Design the last gear of a robot vacuum's wheel drive, which also serves as the wheel's axle; 100,000 a year. Along its axis, from the middle of the case's bush and counting toward the cover: the bush has a 10.2 mm bore from -2 to 2; the cover, of glass-filled nylon, has an 8.7 hole from 17.5 to 20; the driving pinion, of acetal with 13 teeth of module 0.7 shifted +0.3, lies 17.15 off the axis from 12.3 to 17.3, and a wheel of 22.4 tip diameter on the same pin from 9.3 to 12.3. The road wheel's hub has a tapered hexagon socket, 7.06 across flats, from -2.3 to -10.3, and is held by a 2.9 mm thread-forming screw from its far side. Torque is 0.35 N·m, 0.6 at peak, at 82 rpm, with 21 N on the tyre at -9.8.

Gear, journals and wheel seat are one acetal moulding, so nothing can slip between them. Acetal runs well on bronze. Against the acetal pinion it wears and squeaks when dry, and the cover's glass fibres scour it, so the teeth and the cover's hole need grease.

The ratio calls for 36 teeth, shifted -0.3 to suit the pinion. They are 4.5 mm wide and stay 0.5 clear of the neighbouring wheel. At peak a tooth carries 0.6 / 0.0126 = 47.6 N. With a form factor of 0.35 that is 47.6 / (4.5 x 0.7 x 0.35) = 43 MPa, acceptable for short peaks if the tooth roots are rounded. From sharp corners acetal cracks early, so the roots have a radius of 0.2 mm, which the pinion's tips clear.

The shaft behind the teeth is 11.4 mm thick. The neighbouring wheel's tips pass 5.9 mm from the axis, so it can hardly be thicker. A 10 mm journal runs in the bush and an 8.5 mm pivot in the cover. Bearings on both sides of the teeth carry the overhung tyre.

The 7 mm hexagon tapers slightly, for the mould and for a snug hub. A bore from the cover's end and a ring-shaped groove in the gear's face keep the walls even, so the teeth stay round.

CAD program (FreeCAD, mm):

```python
"""Wheel gear."""

import math
import FreeCAD as App
import Part
from FreeCAD import Vector

LEAST_DRAFT = 0.55
BIG = {"pilot": 2.3}                        # ST2.9 thread-forming screw
COARSE_MODULE = 0.7
SHIFT = 0.3
THINNING = 0.06
ROOT_R = 0.2                                # rounds the tooth roots, as acetal cracks from sharp corners
GEAR = 36
STEP = 3.5
CASE_WALL, GEAR_Z = 2, 2.3
JOURNAL = 10
HEX = 7
TRACK = 235
ARM_X = 127.3
ARM_DEEP = 18
WHEEL_Z = TRACK / 2 - ARM_X                 # the tyre's middle plane, from the middle of the bush


def disc(d, start, end):
    return Part.makeCylinder(d / 2, abs(end - start), Vector(0, 0, min(start, end)))


def drafted_disc(d, wide, narrow):
    """A disc of diameter d at level `wide`, made smaller by draft towards level `narrow`."""
    height = abs(narrow - wide)
    way = Vector(0, 0, 1 if narrow > wide else -1)
    return Part.makeCone(d / 2, d / 2 - height * math.tan(math.radians(LEAST_DRAFT)), height, Vector(0, 0, wide), way)


def polar(r, angle, z=0):
    return Vector(r * math.cos(math.radians(angle)), r * math.sin(math.radians(angle)), z)


def hexagon(across, z):
    corners = [polar(across / 2 / math.cos(math.pi / 6), 60 * k, z) for k in range(6)]
    return Part.makePolygon(corners + corners[:1])


def arc(points):
    return Part.Arc(*points).toShape()


def line(start, end):
    return Part.LineSegment(start, end).toShape()


def teeth(count, module, shift, phase=0, z=0):
    """Involute spur teeth, 20 degrees, with rounded roots; a tooth lies on +x, or a gap with phase 0.5."""
    pitch_r, pressure = module * count / 2, math.radians(20)
    base, tip, root = pitch_r * math.cos(pressure), pitch_r + module * (1 + shift), pitch_r - module * (1.25 - shift)
    involute = lambda a: math.tan(a) - a
    thick = module * (math.pi / 2 + 2 * shift * math.tan(pressure)) - THINNING
    half = lambda r: math.degrees(thick / 2 / pitch_r + involute(pressure) - involute(math.acos(min(base / r, 1))))
    flank = [base, (base + tip) / 2, tip]
    turn = math.degrees(ROOT_R / root)
    foot = half(base) + turn                # where the rounding meets the root
    rounding = [(root + ROOT_R * (1 - math.sin(t)), foot - turn * math.cos(t)) for t in (0, math.pi / 4, math.pi / 2)]
    edges = []
    for k in range(count):
        a, step = (k + phase) * 360 / count, 360 / count
        edges += [
            arc([polar(r, a - b, z) for r, b in reversed(rounding)]),
            line(polar(root + ROOT_R, a - half(base), z), polar(base, a - half(base), z)),
            arc([polar(r, a - half(r), z) for r in flank]),
            line(polar(tip, a - half(tip), z), polar(tip, a + half(tip), z)),
            arc([polar(r, a + half(r), z) for r in reversed(flank)]),
            line(polar(base, a + half(base), z), polar(root + ROOT_R, a + half(base), z)),
            arc([polar(r, a + b, z) for r, b in rounding]),
            line(polar(root, a + foot, z), polar(root, a + step - foot, z)),
        ]
    return Part.Face(Part.Wire(edges))


low, top = GEAR_Z + 3 * STEP, ARM_DEEP - 0.7
end = WHEEL_Z - 0.5

gear = teeth(GEAR, COARSE_MODULE, -SHIFT, 0.5, low).extrude(Vector(0, 0, top - low))
gear = gear.cut(disc(19.5, top, top - 2).cut(disc(13, top, top - 2)))

hex_end = HEX - 2 * (-GEAR_Z - end) * math.tan(math.radians(LEAST_DRAFT))
drive = Part.makeLoft([hexagon(hex_end, end), hexagon(HEX, -GEAR_Z)], True, True)

part = gear.multiFuse([
    disc(8.5, top, ARM_DEEP + CASE_WALL),
    drafted_disc(11.4, low, GEAR_Z),
    disc(JOURNAL, GEAR_Z, -GEAR_Z),
    drive,
]).removeSplitter()
part = part.cut(drafted_disc(5.4, ARM_DEEP + CASE_WALL, -0.6))
part = part.cut(disc(BIG["pilot"], end, -2.2))

result = part
Part.show(result)
```
